Hub between a drive shaft and a tyre of thermoplastic rubber (TPE) on a floor robot.

- Distances run inboard from the drive arm's flat face; the wheel's mid-plane is at 8.6 mm.
- Shaft: 7.9 mm diameter with two flats 6 mm apart at 3.4 mm, narrowing by 0.6° a side to its end at 11 mm, with a hole in its end for a 2.6 mm screw.
- Ball bearing at 3.4 mm: its inner ring, 10.6 mm outside, must be clamped from the wheel side.
- The bearing's housing is a 19.6 mm nose that stands 5 mm out of the arm, with a 13.8 mm mouth.
- Tyre: 16 mm wide, inside diameter 58 mm at its middle and 57.4 mm at its edges.
- Carries 9 N and 0.5 N m at peak, on floors full of hair.
- The wheel must come off its shaft with one screw.
- 120,000 a year.

Hair is what stops small wheels, so I let the hub swallow the bearing nose. The rim overlaps it by 4.4 mm and leaves only 0.6 mm to the arm's face, a narrow path for a strand.

A 2 mm web sits inboard of the middle to make that room, braced by six ribs 1.2 mm thick. The central boss is 10.8 mm across and reaches 7.7 mm from the web to the bearing's inner ring. Its bore has flats 6.1 mm apart at the mouth, tapered like the shaft's, which take the torque. The shaft ends 0.1 mm short of the web, so the screw clamps boss and ring, not just the shaft's end.

ABS is stiff enough for 9 N and serves as the insert for a moulded-on tyre. The rim is crowned to 58 mm at its middle, which holds the tyre sideways and gives a two-plate mould its parting line.

The part in build123d (millimetres):

```python
"""Wheel hub. z = 0 is the wheel's mid-plane, 8.6 inboard of the arm's flat face; z points outboard, toward the arm."""

import math
from build123d import *

ADD = Mode.ADD
CUT = Mode.SUBTRACT
DRAFT = 0.6
WALL, THIN = 2, 1.6
CLEAR = 2.9
BEARING_IN = 8
BEARING_W = 5
TRACK = 204
TYRE_W = 16
RIM_D = 58
ARM_Y = 110.6
AXLE_END, AXLE_FLATS = -11, 6


def disc(r, at=(0, 0)):
    with BuildSketch() as s:
        with Locations(at):
            Circle(r)
    return s.sketch


def poly(points, r=0):
    turn = sum(a[0] * b[1] - a[1] * b[0] for a, b in zip(points, [*points[1:], points[0]]))
    with BuildSketch() as s:
        Polygon(*(points if turn > 0 else points[::-1]), align=None)
        if r:
            fillet(s.vertices(), r)
    return s.sketch


def rect(x0, x1, y0, y1, r=0):
    return poly([(x0, y0), (x1, y0), (x1, y1), (x0, y1)], r)


def merged(*outlines):
    with BuildSketch() as s:
        for outline in outlines:
            add(outline)
    return s.sketch


def turned(shape, angle):
    return shape.rotate(Axis.Z, angle)


def rise(outline, z0, z1, mode=ADD, taper=DRAFT, on=Plane.XY):
    """Extrudes an outline from z0 to z1 of a plane; it narrows by the draft on the way."""
    way = on.z_dir * math.copysign(1, z1 - z0)
    base, features = on.offset(z0), []
    for face in outline.faces():
        with BuildPart(mode=Mode.PRIVATE) as feature:
            extrude(base.location * face, abs(z1 - z0), dir=way)
            if taper:
                draft([f for f in feature.faces() if abs(f.normal_at().dot(way)) < 0.5], Plane(base.origin, z_dir=way), taper)
        features.append(feature.part)
    add(features, mode=mode)


def slab(outline, z0, z1, mode=ADD, on=Plane.XY):
    """A plate, hole or seat that needs no draft."""
    rise(outline, z0, z1, mode, 0, on)


def spin(profile, at=(0, 0), mode=ADD):
    """Revolves a (radius, z) profile about the upright through a point."""
    revolve(Plane.XZ.shift_origin((at[0], 0, 0)).offset(-at[1]).location * profile, Axis((*at, 0), (0, 0, 1)), mode=mode)


def flats(d, across):
    return disc(d / 2) & rect(-d, d, -across / 2, across / 2)


WHEEL_Z = TRACK / 2 - ARM_Y
RIM_PROFILE = [(RIM_D / 2 - 0.3, -TYRE_W / 2), (RIM_D / 2, 0), (RIM_D / 2 - 0.3, TYRE_W / 2)]
WEB_Z = AXLE_END - WHEEL_Z - 0.1

with BuildPart() as p:
    spin(poly([(0, -TYRE_W / 2), *RIM_PROFILE, (0, TYRE_W / 2)]))
    rise(disc(RIM_D / 2 - 2), TYRE_W / 2, WEB_Z, CUT)
    rise(disc(RIM_D / 2 - 2), -TYRE_W / 2, WEB_Z - WALL, CUT)
    rise(disc(5.4), WEB_Z, THIN - BEARING_W - WHEEL_Z)
    rise(merged(*[turned(rect(-RIM_D / 2 + 1.5, RIM_D / 2 - 1.5, -0.6, 0.6), 60 * k) for k in range(3)]), WEB_Z, WEB_Z + 5)
    rise(flats(BEARING_IN, AXLE_FLATS + 0.1), THIN - BEARING_W - WHEEL_Z, WEB_Z, CUT)
    slab(disc(CLEAR / 2), WEB_Z, -TYRE_W / 2, CUT)

result = p.part
```
